We need the bush that guides the piston rod of a pneumatic clamp cylinder. The rod is hard chromed, 19.94 mm across, and slides 100 mm at up to 0.5 m/s. The air brings no oil.

The bush is pressed into an aluminium cover. Its seat is 28.00 mm across and 15 mm long, and ends at a step that narrows to 26 mm; the bush must stop there. Right behind the seat an air port opens toward the rod, and it must stay clear. Expect the bore to close by 0.04 mm when the bush is pressed in with 0.05 mm of interference.

The worst side load is 2,375 N, with the cylinder stalled at full stroke on 1.0 MPa. Quantity: 4,000 a year.

With no oil in the air, the bush has to bring its own. Sintered bronze holds oil in its pores, and pressing and sizing give a finished bore without machining.

The bush is 15 mm long and fills the seat. Between the end chamfers the pressure is 2,375/(20 × 14.4) = 8.2 MPa. More length would cover the air port behind the seat.

It is made to its size before pressing: 28.05 mm outside for the interference and 20.04 mm inside. The bore closes to 20.00 mm and leaves the rod 0.06 mm of play.

The edges have chamfers of only 0.3 mm, each ending in a 0.15 mm land so that the punches have no feather edge. The flat end face still reaches 27.15 mm across, so it overlaps the 26 mm step by nearly 0.6 mm all round.

The part in FreeCAD (millimetres):

```python
"""Rod bush."""

import FreeCAD as App
import Part
from FreeCAD import Vector

ROD_D = 20
BUSH_D = 28
BUSH_L = 15
BUSH_PRESS, BUSH_CLOSING = 0.05, 0.04  # a bush is sized over by as much as pressing closes its bore


def half_section(*corners):
    """The half section of a round piece, from (diameter, z) corners."""
    points = [Vector(d / 2, 0, z) for d, z in corners]
    return Part.Face(Part.makePolygon(points + points[:1]))


def bush_section(bore, outside, length):
    """Its chamfers end in a land, so that the punches have no feather edge."""
    edge, land = 0.3, 0.15
    end = [(bore, edge), (bore + 2 * land, edge), (bore + 2 * (land + edge), 0),
           (outside - 2 * (land + edge), 0), (outside - 2 * land, edge), (outside, edge)]
    return half_section(*end, *[(d, length - z) for d, z in end[::-1]])


section = bush_section(ROD_D + BUSH_CLOSING, BUSH_D + BUSH_PRESS, BUSH_L)
bush = section.revolve(Vector(0, 0, 0), Vector(0, 0, 1), 360)

result = bush
Part.show(result)
```
